A lift-off steel cover closes each cable compartment of an indoor switchgear cabinet, and two studs at its top must hold it to keyholes in the posts. From the cover's front face, its sheet is 2 mm thick with a 10 mm hole, and the post's sheet lies from 20 to 22 mm behind; the keyhole is 5.4 mm wide where the cover hangs and 11.5 mm wide from 7 mm higher up. Allow 500 N outward on each stud, for gas pressure from an arc; the heads are in plain sight, and 1,680 are needed a year.

The stud has to pass the wide part of the keyhole, then catch behind the narrow part when the cover drops. A turned pin with one groove does this with nothing that moves.

The shank is 9.8 mm, so it fits the cover's hole and enters the 11.5 mm opening easily. The groove runs from 19.7 to 22.3 mm, which gives the 2 mm sheet 0.3 mm of play on each face. Its core of 5 mm slides in the 5.4 mm slot. There 500 N make 500 / 19.6 = 25.5 MPa.

Behind the groove, the last 2.7 mm of the shank take the outward pull. The end is chamfered by 1 mm to find the hole.

The head, 12 mm across and 3.5 mm high, covers the hole and is welded to the cover underneath. Its edge is rounded because hands pass it. Stainless 304 needs no coating.

CAD program (FreeCAD, mm):

```python
"""Cover stud."""

import FreeCAD as App
import Part
from FreeCAD import Vector

SHEET = 2
POST_Y = 20
STUD_HEAD = (12, 3.5, 2.5)
STUD_D, STUD_L, STUD_NECK, STUD_GROOVE = 9.8, POST_Y + 5, 5, (POST_Y - 0.3, POST_Y + SHEET + 0.3)


def rod(radius, start, end):
    """A cylinder along Y from start to end."""
    return Part.makeCylinder(radius, end - start, Vector(0, start, 0), Vector(0, 1, 0))


def make_cover_stud():
    (head, high, edge), (front, back), shank, neck = STUD_HEAD, STUD_GROOVE, STUD_D / 2, STUD_NECK / 2
    cap = rod(head / 2, -high, 0)
    rim = [e for e in cap.Edges if abs(e.BoundBox.YMin + high) < 1e-3 and e.BoundBox.YLength < 1e-3]
    cap = cap.makeFillet(edge, rim)
    tip = Part.makeCone(shank, shank - 1, 1, Vector(0, STUD_L - 1, 0), Vector(0, 1, 0))
    return cap.multiFuse([
        rod(shank, 0, front),
        rod(neck, front, back),
        rod(shank, back, STUD_L - 1),
        tip,
    ]).removeSplitter()


result = make_cover_stud()
Part.show(result)
```
